- Closes the underside of a cranked arm that carries an X-ray head of about 62 kg. The arm turns with its gantry, so the weight pulls from every side.
- Datum: X-ray axis y = 0; z = 0 at the top of the turning collimator.
- Two aluminium side plates, inner faces at x = ±183. Their lower edge runs level at z = −305 from y = 1053 to 800, climbs straight to y = 410, z = 4, and runs level to y = 272. Its corners are rounded to 140 and 60 mm.
- Root: an aluminium flange at y = 1053.
- Tip: the underside of a doubled head plate rests on it at z = 10.
- What counts is stiffness: the ray must not wander. Low mass matters too.
- 30 a year, indoors, visible.

As the lower flange of a box, this strip sees very little stress. The head's moment at the root is 62 × 9.81 × 1.05 = 640 N m. Over a depth of 220 mm that is 2.9 kN, or 1.3 MPa in the section. Stiffness and a clean weld decide the thickness, so I take 6 mm.

The strip is 366 mm wide and fits between the side plates. It follows their lower edge with the metal on the inside, so the undersides are flush and the nose's upper face lies at z = 10, where the head plate rests.

It is 5052 aluminium, which folds well and welds to the other plates. A laser cuts the plain rectangle, and two bends of about 38° give the crank. The large radii keep the flange force flowing round the corners. There are no holes to weaken or seal.

The part in CadQuery (millimetres):

```python
"""Arm belly."""

import math
import cadquery as cq

ARM_HALF = 195
ARM_SIDE_T = 12
ARM_ROOT = 1053
ARM_TIP = 272
ARM_INSIDE = ARM_HALF - ARM_SIDE_T
ARM_UNDER = [(ARM_ROOT, -305), (800, -305, 140), (410, 4, 60), (ARM_TIP, 4)]
T = 6

(root, low), (y1, z1, r1), (y2, z2, r2), (tip, high) = ARM_UNDER
slope = math.atan2(z2 - z1, y1 - y2)
c, s = math.cos(slope), math.sin(slope)

# From each corner to the ends of its bend
b1 = r1 * math.tan(slope / 2)
b2 = r2 * math.tan(slope / 2)

# The section of a bent sheet: the underside runs through ARM_UNDER, the metal lies above it
result = (
    cq.Workplane("YZ")
    .moveTo(root, low)
    .lineTo(y1 + b1, low)
    .tangentArcPoint((y1 - b1 * c, z1 + b1 * s), relative=False)
    .lineTo(y2 + b2 * c, z2 - b2 * s)
    .tangentArcPoint((y2 - b2, high), relative=False)
    .lineTo(tip, high)
    .lineTo(tip, high + T)
    .lineTo(y2 - b2, high + T)
    .tangentArcPoint((y2 + b2 * c + T * s, z2 - b2 * s + T * c), relative=False)
    .lineTo(y1 - b1 * c + T * s, z1 + b1 * s + T * c)
    .tangentArcPoint((y1 + b1, low + T), relative=False)
    .lineTo(root, low + T)
    .close()
    .extrude(ARM_INSIDE, both=True)
)
```
